- Keeps six crossed rollers, 1.5 mm in diameter and 1.4 mm long, evenly spaced between a gripper's jaw and its channel wall. Alternate rollers are turned by 90°.
- The faces are 0.6 mm apart, each with a 90° V-groove for the rollers.
- Stops on the jaw close its raceway at both ends, 16.4 mm apart. The jaw travels 2 mm and the row follows at half that; it may creep no more than 0.2 mm at either end of the stroke.
- Two rows share each wall, 4.9 mm apart. A lip lies 1.6 mm below the lower row's centre, a roof 1.8 mm above the upper one's.
- A fitter fills each row on the bench and slides it in endwise, so rollers must not fall out or lose their crossed position.
- Greased; carries no working load. 12,000 a year.

The cage must hold rollers while it is handled, so it needs some spring: moulded PA6. Each nest is 1.54 mm across behind a window of 1.42 mm, and the 1.5 mm roller snaps through. The nests lie alternately at 45° either way, which keeps the rollers crossed.

Only 0.6 mm is free between the faces, so the rails are 0.5 mm thick. A square bar of 1.25 mm, set on edge, lies in the V-grooves and takes the push along the row.

Length follows from the stops: 16.4 mm, less 1 mm that the row lags behind the jaw, less 0.2 mm at each end, gives 15 mm. The bar's ends are chamfered to enter the grooves.

The gate leaves a stub, which must not touch a stop or a face. It sits on a key 0.4 mm high on one rail, in the free space between the two rows. The wrong way up, the key reaches 1.9 mm from centre and meets lip or roof, so the row won't go in.

The model, in build123d:

```python
"""Roller cage. For the wall rows; its long, pointed ends meet the end holders before a roller leaves the ground track."""

import math
from build123d import *

STROKE = 2.0  # of the piston and of each jaw
LEAD_IN = 0.3
ROLLER_D, ROLLER_L, ROLLERS, ROLLER_PITCH = 1.5, 1.4, 6, 1.95
CAGE_H, CAGE_T, CAGE_R, CAGE_BAR = 3.0, 0.5, 0.3, 1.25  # the square bar lies in the grooves, its two rails in the gap
CAGE_CREEP = 0.2  # all that the end holders leave a cage at either end of the stroke
CAGE_KEY_L, CAGE_KEY_H = 1.4, 0.4  # on a wall cage, for its gate; the wrong way up it meets the jaw's lip or the channel's roof
NEST_D, WINDOW_L, WINDOW_H = 1.54, 1.42, 2.1  # a roller snaps through the window into its nest
VEE = ROLLER_D / math.sqrt(2)  # from a row's centre to the root of its groove
JAW_L = 18.0
HOLDER_T = 0.8
RACE_L = JAW_L - 2 * HOLDER_T
WALL_CAGE_L = RACE_L - STROKE / 2 - 2 * CAGE_CREEP  # a wall row falls behind its jaw by half the stroke
ROLLER_X = [(k - (ROLLERS - 1) / 2) * ROLLER_PITCH for k in range(ROLLERS)]
CROSSED = [Location((x, 0, 0), (45 * (-1) ** k, 0, 0)) for k, x in enumerate(ROLLER_X)]


def roller_cage(length, nose=0.0):
    """Moulded cage. Its nests wrap the rollers and keep them crossed, its rails hold them endwise, and the bar takes the push"""
    with BuildPart() as cage:
        with BuildSketch():
            RectangleRounded(length, CAGE_H, CAGE_R)
        extrude(amount=CAGE_T / 2, both=True)
        with BuildPart() as bar:
            Box(length, CAGE_BAR, CAGE_BAR, rotation=(45, 0, 0))
            if nose:
                chamfer(bar.edges() - bar.edges().filter_by(Axis.X), nose)
        with Locations(*CROSSED):
            Cylinder(NEST_D / 2, ROLLER_L, mode=Mode.SUBTRACT)
        with GridLocations(ROLLER_PITCH, 0, ROLLERS, 1):
            Box(WINDOW_L, WINDOW_H, 2 * VEE, mode=Mode.SUBTRACT)
    return cage.part


with BuildPart() as cage:
    add(roller_cage(WALL_CAGE_L, LEAD_IN))

    # Key, which carries the gate and goes in only toward the other row
    with BuildSketch():
        with Locations((0, CAGE_H / 2)):
            RectangleRounded(CAGE_KEY_L, 2 * CAGE_KEY_H, CAGE_R)
    extrude(amount=CAGE_T / 2, both=True)

result = cage.part
```
